The mounting face of a module's carriage has 16 holes that lead down to screw heads. Each hole needs a closure that keeps chips and coolant out.

- Seat in the aluminium: 10.5 mm in diameter and 6 mm deep. Its lowest 2 mm are widened to 11.5 mm.
- Below the seat the hole goes on at 9 mm, which leaves a step.
- Customers bolt flat plates on the face, so nothing may stand above it.
- Pressed in by hand, and held against vibration and accelerations of about 40 m/s².
- Now and then a depot pries it out to reach the screw, and it should survive that.
- 5 to 40 °C, oil and coolant.
- 48,000 a year.

At 48,000 a year this is a moulding, and it must give way when pushed in and pried out, so I choose TPU.

It is a cup, open below, with a 1.2 mm top and 1.2 mm walls. The thin wall lets the rim fold inward on its way down, where a solid plug would have to be squeezed as a whole. A barb stands out 0.2 mm at 3.8 mm below the top and snaps into the widened foot of the seat, with 0.2 mm of play. Under it the rim tapers to 10.1 mm, which leads it into the hole.

The plug is 5.6 mm high. The rim lands on the step at 6 mm, and that puts the top 0.4 mm below the face. It needn't stay there: the barb's play lets the plug rise by 0.2 mm. A plug as high as the seat is deep would then stand 0.2 mm above the face; this one stays at least 0.2 mm below it. The mould parts at the barb's crest, and the walls have 1 degree of draft away from it, so no slide is needed.

To keep coolant out, the wall is wider than the seat. A wall 10.5 mm across at the barb, just as wide as the seat, would narrow to 10.37 mm at the top, and nothing would press on the aluminium once the barb has snapped in. So the wall is 10.8 mm across at the barb and 10.67 mm at the top, and the barb's crest 11.2 mm. The wall presses on the seat all round, by 0.15 mm a side at the barb and 0.08 mm at the top.

The seat pushes the barb inward with the wall, which leaves it a catch of about 0.2 mm a side. That is enough: the plug weighs about 0.3 g, so 40 m/s² pulls on it with only 0.01 N.

The model, in CadQuery:

```python
"""Carriage plug. Its barb snaps into a groove at the foot of the seat."""

import math
import cadquery as cq

PLUG_D, PLUG_H, PLUG_WALL = 10.5, 6, 1.2  # the seat's diameter and depth; the plug's wall
PLUG_SINK = 0.4  # top below the face when the rim is on the step; more than the barb's play
PLUG_SQUEEZE = 0.15  # wall past the seat's bore, a side at the barb; keeps coolant out
PLUG_BARB = 0.35  # crest past the seat's bore
PLUG_GROOVE_W = 2
PLUG_PLAY = 0.2
DRAFT = 1


def tan(degrees):
    return math.tan(math.radians(degrees))


r, high = PLUG_D / 2, PLUG_H - PLUG_SINK
wall = r + PLUG_SQUEEZE
inner, barb = wall - PLUG_WALL, PLUG_GROOVE_W - PLUG_PLAY - high
plug = (
    cq.Workplane("XZ")
    .polyline([
        (0, 0),
        (0, -PLUG_WALL),
        (inner - high * tan(DRAFT), -PLUG_WALL),
        (inner, -high),
        (r - PLUG_PLAY, -high),
        (r + PLUG_BARB, barb),
        (wall, barb),
        (wall + barb * tan(DRAFT), 0),
    ])
    .close()
    .revolve(360, (0, 0), (0, 1))
    .edges(cq.selectors.NearestToPointSelector((0, 0, -PLUG_WALL)))
    .fillet(0.5)
)

result = plug
```
